Each air muscle of an exoskeleton is a latex tube, 10 mm inside and 12 mm outside, in a braided sleeve. This part closes its upper end, lets air in and hangs it from a plate.

- Plates are 3 or 5 mm thick, with an 11 mm hole.
- A bought air connector with an M8 × 1 male thread, 7.5 mm long and coated with sealant, enters from the plate's other side and seats on it.
- Neighbouring muscles hang 15 mm apart.
- A worm-drive clip with a 9 mm band grips sleeve and tube.
- Air: 3 bar, limited to 3.3.
- Pull: up to 420 N at 3 bar, at a slant. To keep the joint shut, the plate must be clamped with at least 2400 N.
- The connector is tightened with a key from inside, so this part must be held from turning.
- Quantity: 180 a year.

Barb and connector screw together through the plate, so one thread both seals the air path and clamps the joint. With 5 N m on M8 × 1 the clamp is about 2900 N, above the 2400 N needed, though at 3.3 bar little is left over.

The part is round apart from two flats, so it is turned from 6061 bar, and the flats are milled. The flange is 14.6 mm across, which just fits the 15 mm spacing, and its flats take a thin 13 mm spanner. A 10.8 mm pilot centres it in the 11 mm hole. The pilot is 2.5 mm high, less than the thinnest plate, so the flange always clamps.

The stem is 10.6 mm, a light stretch for the latex, with a 13.2 mm bead near its end. Between flange and bead lie 10.5 mm for the 9 mm clip, which the bead then keeps from sliding off. The tapped hole leaves 1.3 mm of wall in the stem, and a 6 mm bore carries the air on.

CAD program (build123d, mm):

```python
"""Inlet barb. The hose clip sits behind the bead; the pilot enters the plate, and the connector screws into the barb with 5 N m while a spanner holds the flats.
That clamps the plate with 2900 N; the muscle's slanted pull takes up to 2400 N of it at 3 bar."""

import math
from build123d import *

M8_D = 8
M8_CORE = 7
M8_LENGTH = 7.5
M8_DRILLED = 12
BARB_D, BARB_RIDGE, BARB_FLANGE, BARB_PILOT, BARB_L, BARB_BORE = 10.6, 13.2, (14.6, 3), (10.8, 2.5), 20, 6
BARB_FLATS = 13


def tan(degrees):
    return math.tan(math.radians(degrees))


def turned(*profile):
    """A piece of revolution about z through (radius, z) corners."""
    with BuildPart() as piece:
        with BuildSketch(Plane.XZ):
            Polygon(*profile, align=None)
        revolve(axis=Axis.Z)
    return piece.part


FAR = 500
BARB_OUTSIDE = [(BARB_D / 2, -BARB_L), (BARB_RIDGE / 2, -16.5), (BARB_RIDGE / 2, -15.5), (BARB_D / 2, -13.5), (BARB_D / 2, -BARB_FLANGE[1]), (BARB_FLANGE[0] / 2, -BARB_FLANGE[1])]

core, bore, (pilot, top) = M8_CORE / 2, BARB_BORE / 2, BARB_PILOT
with BuildPart() as barb:
    add(turned(*BARB_OUTSIDE, (BARB_FLANGE[0] / 2, 0), (pilot / 2, 0), (pilot / 2, top - 0.3), (pilot / 2 - 0.3, top), (M8_D / 2, top), (M8_D / 2, top - M8_LENGTH - 1),
               (core, top - M8_LENGTH - 1), (core, top - M8_DRILLED), (bore, top - M8_DRILLED - (core - bore) / tan(59)), (bore, -BARB_L)))
    with BuildSketch():
        Circle(BARB_FLANGE[0])
        Rectangle(FAR, BARB_FLATS, mode=Mode.SUBTRACT)
    extrude(amount=-BARB_FLANGE[1], mode=Mode.SUBTRACT)

result = barb.part
```
